The torch's grip needs an outer skin: the surface that the fingers hold, and that must still look new after a year among keys. Take the underside of the head's collar as datum; the collar is 30 mm across. Below it the head has a round spigot, 28.6 mm in diameter and 12.5 mm long, on which this part is held for good. At the back a pocket 16 mm wide, with 4 mm corners, stands out through the skin and reaches 11.5 mm below the datum. At the foot a wheel turns. Its shoulder lies 66.6 mm below the datum and may rise by 0.1 mm, and a lip on it, 28.3 mm across, stands 3 mm up inside the skin. The thumb presses the head down with up to 60 N while the hand holds the skin. The whole torch should stay light. We need 200,000 a year.

A hard skin that is thin, round and the same along its length is a piece of tube, so I saw it from 304 stainless and brush and plate it. Outside it is 30 mm, flush with the collar. With a 0.6 mm wall the bore is 28.8 mm, which leaves 0.1 mm a side on the spigot for adhesive and 0.25 mm round the wheel's lip.

It is 66.2 mm long. The top bears on the collar and the foot ends 0.4 mm above the wheel's shoulder, so the wheel still runs free when it rises. The notch for the pocket is 16.5 mm wide and 11.75 mm deep, 0.25 mm clear all round, with 4 mm corners to follow the pocket.

The thumb's 60 N goes into the top edge. The notch leaves about 45 mm² there, so the stress is 1.3 MPa and the wall could be thinner for strength. At 0.6 mm the piece weighs about 28 g.

CAD program (FreeCAD, mm):

```python
"""Sleeve. Origin on the axis at its foot, z up, notch toward +X; the collar's underside, the brief's datum, is at z = 66.2.

SLEEVE_Z, COLLAR_Z and POCKET_Z are heights above the table that the torch stands on.
"""

import FreeCAD as App
import Part
from FreeCAD import Vector

PLAY = 0.25  # between the notch and the head's pocket
GRIP_D, SLEEVE_WALL = 30, 0.6
SLEEVE_Z = 7.3
COLLAR_Z = 73.5
POCKET_Y = 8
POCKET_Z = 62
POCKET_R = 4
SLEEVE_L, NOTCH_L, NOTCH_HALF = COLLAR_Z - SLEEVE_Z, COLLAR_Z - POCKET_Z + PLAY, POCKET_Y + PLAY

bottom, half = SLEEVE_L - NOTCH_L, NOTCH_HALF

notch = Part.makeBox(GRIP_D, 2 * half, 80 - bottom, Vector(0, -half, bottom))
notch = notch.makeFillet(
    POCKET_R,
    [e for e in notch.Edges if e.BoundBox.ZMax < bottom + 1 and e.BoundBox.XLength > 1],
)

outer = Part.makeCylinder(GRIP_D / 2, SLEEVE_L)
bore = Part.makeCylinder(GRIP_D / 2 - SLEEVE_WALL, SLEEVE_L)

result = outer.cut(bore).cut(notch)
Part.show(result)
```
